- Joins a scanning lidar to a robot's front deck, so that the sensor can be swapped from above once the robot's hood is off.
- Datum: the lidar's axis and the deck's top face; x forward, y across, mm.
- Deck: steel, with M4 threads at x ±18, y ±39. It ends at x 27, and nothing may stand out ahead of that except the lidar. The deck's underside is out of reach.
- Lidar: base 60 × 60, height 80, M3 threads 7 deep in its underside at x ±20, y ±20. It weighs 170 g.
- A payload plate's underside lies 94 above the deck; the lidar must stay below it.
- The scan plane must stay level, so the seats must be flat.
- Dry indoor use, floor shocks. 200 a year.

The lidar is screwed from below, but the deck only from above. A plate between them solves both: the lidar is fixed to it on the bench, and the pair is then screwed down beside the lidar's base.

It is a flat plate, 54 × 94 × 6 mm, laser-cut from 6061-T6. Anodising adds only about 10 µm, so both seats stay flat, where a powder coat would be thicker and less even.

The length ends flush with the deck. The width puts the M4 heads 5.5 mm clear of the lidar's sides, where a key reaches them straight down.

The M3 heads are sunk into the underside so that the plate lies flat on the deck. Their cones take 1.7 of the 6 mm. M3 × 10 screws then reach 4 mm into the lidar and do not bottom in its 7 mm threads.

The lidar's top comes to 86 mm above the deck, 8 mm under the payload plate.

The part in build123d (millimetres):

```python
"""Lidar mount."""

from build123d import *

SIDES = (1, -1)  # left, right
DOWN = (0, 0, -1)


def grid(x, y, dx, dy):
    return [(x + i * dx / 2, y + k * dy / 2) for i in SIDES for k in SIDES]


CLEAR = {2.5: 2.9, 3: 3.4, 4: 4.5, 5: 5.5, 6: 6.6}
SINK = {3: 6.72, 4: 8.96, 6: 13.44}  # ISO 10642 heads
DECK_T = 6
LIDAR_SCREWS = grid(0, 0, 40, 40)
MOUNT_L, MOUNT_W, MOUNT_SCREWS = 54, 94, grid(0, 0, 36, 78)


def circles(points, d, mode=Mode.SUBTRACT):
    with Locations(*points):
        Circle(d / 2, mode=mode)


def countersinks(z, way, by_size):
    for size, points in by_size.items():
        with Locations(*[facing((x, y, z), way) for x, y in points]):
            CounterSinkHole(CLEAR[size] / 2, SINK[size] / 2, counter_sink_angle=90)


def facing(at, way):
    return Plane(origin=at, z_dir=way).location


with BuildPart() as mount:
    with BuildSketch():
        RectangleRounded(MOUNT_L, MOUNT_W, 5)
        circles(MOUNT_SCREWS, CLEAR[4])
    extrude(amount=DECK_T)
    countersinks(0, DOWN, {3: LIDAR_SCREWS})

result = mount.part
```
